A heated aluminium platen needs a cover that presses a 6.1 mm tubular element into its half-round bed and keeps room air in the groove from the vacuum outside, at up to 480 °C. Take the element's centre plane as z = 0: its line runs from (−11, 19) to y = 60.5, then right 100° on radius 13.5, clockwise 307° on 73.5, right 180° on 13.5, anticlockwise 258° on 46.5 and left 150° on 13.5, with 8 mm straights between these bends, and ends at (11, 19); from there both legs run on towards −Y and curve up into the stem's 44 mm bore. The platen's back is at z = 15, a 67.9 mm stem flange seats at z = 11, and four 10 mm bores at (±46.4, ±40.3) need 3 mm of platen round them. The yearly need is 200.

One piece covers both loops and the leads. It is welded along its rim, round the island of platen between the loops and along its inner edge. The seam round the stem's flange must run on across the tongue, or air from the stem's bore leaks out between flange and cap. I mill it from 6061 plate, which welds to the platen. Bands 11.9 mm wide follow the loops, leaving 2.95 mm each side of the groove, but only 2.4 mm at the first bend and the return bend and 2.0 mm outside the last bend, as these swing out beyond their loops. They join over the return bend, and a tongue covers the leads as far as the stem's bore.

The groove is a half-round of 6.0 mm, so that cap and platen squeeze the 6.1 mm sheath and take its heat. The outline steps back to 8.05 mm from each bore's centre, which keeps the 3 mm wall and still leaves 0.95 mm of cap beside the groove. Its play is 0.05 mm a side, and corners of 4.45 mm fit a seat cut with an 8 mm cutter. The cap is 15 mm high, flush with the platen's back, and is cut down to 11 mm under the stem's flange.

The model, in CadQuery:

```python
"""Groove cap."""

import math
import cadquery as cq

PLATEN_H = 52
LIFT_R = 61.5
LIFT_ANGLE = 41
LIFT_WALL = 3  # the cap's seam swings out round each guide
SLEEVE_D = 10
INNER_R, OUTER_R, CAP_W = 46.5, 73.5, 12
ELEMENT_Z, RETURN_ANGLE, LEAD_X, STRAIGHT = 37, 125, 11, 8
BED_D = 6  # platen and cap press the sheath, so that its heat passes
TONGUE_Y, CAP_ROUND, CAP_PLAY = 17.5, 4.5, 0.05  # covers the leads behind the stem
BEND_R, MID_R = (OUTER_R - INNER_R) / 2, (OUTER_R + INNER_R) / 2
INNER_ANGLE = math.degrees(math.acos((BEND_R + LEAD_X) / (INNER_R - BEND_R)))
FLANGE_D = 68
STEM_Z = 48


def polar(r, angle):
    return r * math.cos(math.radians(angle)), r * math.sin(math.radians(angle))


LIFT_ANGLES = [side + way * LIFT_ANGLE for side in (0, 180) for way in (1, -1)]
LIFTS = [polar(LIFT_R, angle) for angle in LIFT_ANGLES]
SKEW = math.degrees(math.atan(STRAIGHT / MID_R))
OUTER_ANGLE = math.degrees(math.acos((BEND_R - LEAD_X) / math.hypot(MID_R, STRAIGHT)))
OUT_Y = polar(math.hypot(MID_R, STRAIGHT), OUTER_ANGLE)[1]
IN_Y = math.sqrt((INNER_R - BEND_R) ** 2 + STRAIGHT ** 2 - (BEND_R + LEAD_X) ** 2)
EXIT_ANGLE = math.degrees(math.atan(IN_Y / (BEND_R + LEAD_X)) - math.atan(STRAIGHT / (INNER_R - BEND_R)))
BENDS = [(BEND_R, OUTER_ANGLE - SKEW - 180), (OUTER_R, RETURN_ANGLE - OUTER_ANGLE + 2 * SKEW - 360), (BEND_R, -180),
         (INNER_R, 360 + EXIT_ANGLE - RETURN_ANGLE - SKEW), (BEND_R, 180 - EXIT_ANGLE)]


def heated_path():
    path = cq.Workplane("XY").moveTo(-LEAD_X, 0).lineTo(-LEAD_X, OUT_Y)
    heading = 90
    for (radius, angle), straight in zip(BENDS, [STRAIGHT] * 4 + [IN_Y]):
        chord = 2 * radius * math.sin(math.radians(abs(angle) / 2))
        path = path.tangentArcPoint(polar(chord, heading + angle / 2))
        heading += angle
        path = path.polarLine(straight, heading)
    return path.wire().val()


def element(d):
    return (
        cq.Workplane("XZ", origin=(-LEAD_X, 0, 0))
        .circle(d / 2)
        .sweep(heated_path(), transition="transformed")
    )


def cap_outline(height, play=0):
    """Two bands over the loops, a bridge over the return bend and a tongue over the leads."""
    half = CAP_W / 2 - play
    corner = CAP_ROUND - play
    x, y = LEAD_X + half, polar(INNER_R - BEND_R, INNER_ANGLE)[1]

    # gap between the bands, swinging out round the lift guides
    r_in, r_out = INNER_R + half, OUTER_R - half
    middle = (RETURN_ANGLE + 360 + OUTER_ANGLE) / 2
    island = (
        cq.Workplane("XY")
        .moveTo(*polar(r_out, RETURN_ANGLE))
        .threePointArc(polar(r_out, middle), polar(r_out, OUTER_ANGLE))
        .tangentArcPoint(polar(r_in, OUTER_ANGLE), relative=False)
        .threePointArc(polar(r_in, middle), polar(r_in, RETURN_ANGLE))
        .tangentArcPoint(polar(r_out, RETURN_ANGLE), relative=False)
        .close()
        .extrude(height)
    )
    for lift_x, lift_y in LIFTS:
        guide = cq.Workplane(cq.Plane(origin=(lift_x, lift_y, 0), xDir=(-lift_x, -lift_y, 0), normal=(0, 0, 1)))
        island = island.union(guide.circle(SLEEVE_D / 2 + LIFT_WALL + play).extrude(height))
    island = island.edges("|Z").filter(lambda e: abs(e.Center().x) > LIFTS[0][0]).fillet(corner)

    # opening inside the inner band, round the tongue
    opening = (
        cq.Workplane("XY")
        .moveTo(-x, y)
        .lineTo(-x, TONGUE_Y + play + corner)
        .tangentArcPoint((corner, -corner))
        .lineTo(x - corner, TONGUE_Y + play)
        .tangentArcPoint((corner, corner))
        .lineTo(x, y)
        .tangentArcPoint(polar(INNER_R - half, INNER_ANGLE), relative=False)
        .threePointArc((0, half - INNER_R), polar(INNER_R - half, 180 - INNER_ANGLE))
        .tangentArcPoint((-x, y), relative=False)
        .close()
        .extrude(height)
    )
    return cq.Workplane("XY").circle(OUTER_R + half).extrude(height).cut(island).cut(opening)


flange = cq.Workplane("XY", origin=(0, 0, STEM_Z - ELEMENT_Z)).circle(FLANGE_D / 2).extrude(PLATEN_H)
cap = cap_outline(PLATEN_H - ELEMENT_Z, CAP_PLAY).cut(element(BED_D)).cut(flange)

result = cap
```
